A track's idler wheel is pushed forward by an M12 screw, and this piece is what the screw pushes back against. It closes the rear end of a steel fork. Use the screw's axis as datum. The fork's two side plates are 10 mm thick, with inner faces 63 mm to either side of the axis, and reach from 45 mm below it to 53 mm above. Their rear ends lie in one plane. A 12 mm steel foot plate runs on past that plane, flush against the outside of one side plate. It is screwed to the hull, and nothing else holds the fork. The heads of two hull screws, 13 mm wide and 31 mm above and below the axis, begin 15.5 mm behind the plane, so nothing may reach them. The screw is turned from behind. It is set to 2 kN, and shocks and reversing bring 7 kN. Ten are needed a year, for mud and wet grass.

Seen from above, this is a short beam with the load in the middle, and only the end at the foot is held by the hull. The screw is 68 mm from the centre of the side plate there, so at worst, with no help from the rest of the fork, 7 kN gives 7,000 × 68 = 476 N m at that end. A plate 98 mm high and 12 mm thick has a modulus of 2,352 mm³ and sees about 202 MPa, 86% of the yield of S235. At the 12 mm hole the modulus is 2,060 mm³, but the moment is at most half as great, which gives 115 MPa. It also stays 3.5 mm clear of the screw heads.

Mild steel welds to the fork without special care. The plate is 146 mm wide, so it covers both side plates' ends and butts against the foot, which gives three edges to weld. Along the foot, the bead runs only from 20 mm below the axis to 20 mm above, because a 5 mm bead beside the screw heads would run under them. That bead lies on the side that is pressed. The 476 N m pull on the 5 mm bead inside the corner with the side plate, so that one must run the full 98 mm: 476,000 / 12 = 40 kN on 98 × 3.5 = 343 mm² is about 116 MPa, half the yield. The side plate must itself be welded to the foot close to this end. Its height matches the side plates. The M12 thread is cut straight into it, with 12 mm of engagement, and lies 4 mm below mid-height, on the wheel's axis. A laser-cut rectangle with one tapped hole is all it needs to be.

The part in build123d (millimetres):

```python
"""Fork bridge, drawn lying flat: the origin is on the screw's axis, and y points up on the robot."""

from build123d import *

UP = (Align.CENTER, Align.CENTER, Align.MIN)
DOWN = (Align.CENTER, Align.CENTER, Align.MAX)
HULL_HALF = 290
TRACK_Y = 375
IDLER = (-501, 283)
FORK_Z = (238, 336)
FORK_T = 10
FORK_U = 63
BRIDGE_T = 12


def drill(places, d, depth):
    with Locations(*places):
        Cylinder(d / 2, depth, align=DOWN, mode=Mode.SUBTRACT)


def span(limits):
    return limits[1] - limits[0]


def middle(limits):
    return (limits[0] + limits[1]) / 2


FORK_FOOT_T = TRACK_Y - HULL_HALF - FORK_U - FORK_T
HULL_U = HULL_HALF - TRACK_Y
across = (HULL_U + FORK_FOOT_T, FORK_U + FORK_T)
hole = 12

with BuildPart() as plate:
    with Locations((middle(across), middle(FORK_Z) - IDLER[1], 0)):
        Box(span(across), span(FORK_Z), BRIDGE_T, align=UP)
    drill([Pos(0, 0, BRIDGE_T)], hole, BRIDGE_T)

result = plate.part
```
